A toothed rod slides in and out of a ball-shaped toy, and this piece guides it through the ball's wall. It must also show a child which way the teeth face.

The rod's axis lies 13 mm from the ball's centre, in the mid-plane. The rod is 4.7 mm across, with its teeth toward the ball's centre line. A guard on the rod stops against the outer face with up to 50 N.

The wall has an outer radius of 40 mm and is 37.9 mm in radius inside. It splits in the mid-plane, so your piece can be trapped as the halves close. The opening will follow your outline with 0.1 mm of play. A 1.5 mm web in the mid-plane can be slotted to back the piece.

Behind it a foam ring, 10.2 mm across and 3 mm thick, must be squeezed to 2.1 mm against a wall 27.4 mm from the centre, measured along the rod.

Quantity: 100,000 a year, two in each toy.

A round piece could turn in its opening, and then its mark would mislead. The outline is therefore a teardrop, 8.2 by 11.3 mm, with its tail toward the teeth. A mark 0.4 mm deep in the tail repeats the direction.

The outer face follows the ball and stands 0.15 mm proud. Behind the wall a flange 1.35 mm thick, larger than the opening, keeps the piece from coming out. The slotted web backs the flange when the guard strikes, so no screw or glue is needed.

A tube 7.6 mm across runs inward and ends 29.5 mm from the centre, which leaves the foam its 2.1 mm. The bore narrows from 5.05 mm inside to about 4.9 mm at the mouth, so the 4.7 mm rod is guided closest where it enters.

It is moulded in ABS and drawn along the bore, which gives that taper as draft.

The part in CadQuery (millimetres):

```python
"""Eyelet. The rack's guide, about the rack's axis X. The sunk mark shows the side for the teeth.

The ball's centre lies at Y = -13, on the axis of the toy's rotor, which runs along Z; the mid-plane is Z = 0.
"""

import math
import cadquery as cq

DRAFT = 1.0
FINE_DRAFT = 0.6
SHELL_R = 40
RACK_Y, GUIDE_D = 13, 4.9
DROP = (4.1, 0, 1.4, -5.8)  # radius and place of the teardrop's head, and of its tail
FLANGE_DROP, FLANGE_R, FLANGE_T = (4.5, 0.6, 2, -6.4), 37.75, 1.35
EYELET_PROUD = 0.15
MARK_FROM = -2.2
MARK_TO = -4.9
MARK_W = 1
MARK_DEPTH = 0.4
TUBE_D, TUBE_END = 7.6, 29.5


def polar(radius, angle):
    return radius * math.cos(math.radians(angle)), radius * math.sin(math.radians(angle))


def lean(height, draft=DRAFT):
    """How far a drafted wall leans over its height."""
    return abs(height) * math.tan(math.radians(draft))


def peg(diameter, root, tip, draft=DRAFT):
    """A drafted post along X, or the pin that cores a hole: widest at its root."""
    return cq.Workplane(obj=cq.Solid.makeCone(
        diameter / 2, diameter / 2 - lean(tip - root, draft), abs(tip - root),
        cq.Vector(root, 0, 0), cq.Vector(tip - root, 0, 0)))


def teardrop(drop, x):
    """The eyelet's outline across the rack's axis, tail down."""
    head_r, head_y, tail_r, tail_y = drop
    side = math.degrees(math.acos((head_r - tail_r) / (head_y - tail_y)))

    def at(radius, centre, angle):
        along, across = polar(radius, angle)
        return centre - along, across

    return (
        cq.Workplane("YZ", origin=(x, 0, 0))
        .moveTo(*at(head_r, head_y, side))
        .threePointArc(at(head_r, head_y, 180), at(head_r, head_y, -side))
        .lineTo(*at(tail_r, tail_y, -side))
        .threePointArc(at(tail_r, tail_y, 0), at(tail_r, tail_y, side))
        .close()
    )


rotor_axis = cq.Workplane("XY", origin=(0, -RACK_Y, 0))

eyelet = (
    teardrop(DROP, -TUBE_END)
    .extrude(-SHELL_R)
    .intersect(rotor_axis.sphere(SHELL_R + EYELET_PROUD))
    .cut(rotor_axis.cylinder(SHELL_R, FLANGE_R - 0.5))
)
mark = (
    cq.Workplane("XY", origin=(-SHELL_R, (MARK_FROM + MARK_TO) / 2, 0))
    .box(SHELL_R, MARK_FROM - MARK_TO, MARK_W)
    .cut(rotor_axis.sphere(SHELL_R + EYELET_PROUD - MARK_DEPTH))
)
# the flange behind the ball's wall, and the guide tube
flange = (
    teardrop(FLANGE_DROP, -TUBE_END)
    .extrude(-SHELL_R)
    .intersect(rotor_axis.cylinder(SHELL_R, FLANGE_R))
    .cut(rotor_axis.cylinder(SHELL_R, FLANGE_R - FLANGE_T))
)

result = (
    eyelet.cut(mark)
    .union(flange)
    .union(peg(TUBE_D, -FLANGE_R + 2, -TUBE_END))
    .cut(peg(GUIDE_D + 0.15, -TUBE_END, -SHELL_R, FINE_DRAFT))
)
```
